- Bearing at the back end of a small worm shaft in a powered hand. It guides the shaft and stops it when the digit opens.
- Shaft, hardened and ground: journal 1.98 mm in diameter and 2.5 mm long, behind a 3 mm shoulder with a flat 1.3 mm from the axis.
- Aluminium housing, measured from that shoulder: a floor 0.6 mm behind it, then a 4 mm hole, 2.75 mm deep, to the outside. The bush comes in through a 7.5 mm bore in front of the floor.
- Worst thrust: 184 N, at a stall of the thumb as it opens. Sideways load stays under 100 N.
- The shaft turns only in short runs, in grease.
- 900 needed a year.

Thrust decides this bush. The shoulder bears on the ring between 3 mm and the bore, less the flat, about 3.6 mm². That makes 184 / 3.6 = 51 MPa, for a moment at a stall. Phosphor bronze on ground steel in grease takes that.

I give it a flange, so that the housing's floor carries the thrust and not the press fit. The flange fills the 0.6 mm gap and is 6 mm wide, which passes the 7.5 mm bore and spreads the load on the aluminium.

The body is 4.03 mm for a light press in its hole, with a short lead-in at the nose. The whole bush is 2.5 mm long and supports the journal over its full length. The bore is 2.03 mm, which leaves 0.05 mm of play before pressing. Seat and bore are turned in one chucking; the flange is then faced to thickness, since it sets where the shaft stops.

The part in CadQuery (millimetres):

```python
"""Thrust bush. The worm's plain bearing at the back: its face takes the thrust of opening, 51 MPa at the thumb's stall."""

import cadquery as cq

LEAD_IN = 0.3
JOURNAL_L = 2.5
JOURNAL_BORE = 2.03
THRUST_SEAT, THRUST_FLANGE_D, THRUST_FLANGE_T = 4, 6, 0.6
BUSH_PRESS = 0.03


def flanged_profile(d, length, flange_d, flange_t):
    """(radius, z) of a bush from its nose, which has a lead-in, to its flange, whose outer face is z = 0."""
    end = flange_t + length
    return [(d / 2 - LEAD_IN / 2, end), (d / 2, end - LEAD_IN), (d / 2, flange_t), (flange_d / 2, flange_t), (flange_d / 2, 0)]


def thrust_profile():
    return flanged_profile(THRUST_SEAT + BUSH_PRESS, JOURNAL_L - THRUST_FLANGE_T, THRUST_FLANGE_D, THRUST_FLANGE_T)


profile = thrust_profile()
bore = JOURNAL_BORE

result = (
    cq.Workplane("XZ")
    .polyline([*profile, (bore / 2, 0), (bore / 2, profile[0][1])])
    .close()
    .revolve(360, (0, 0), (0, 1))
)
```
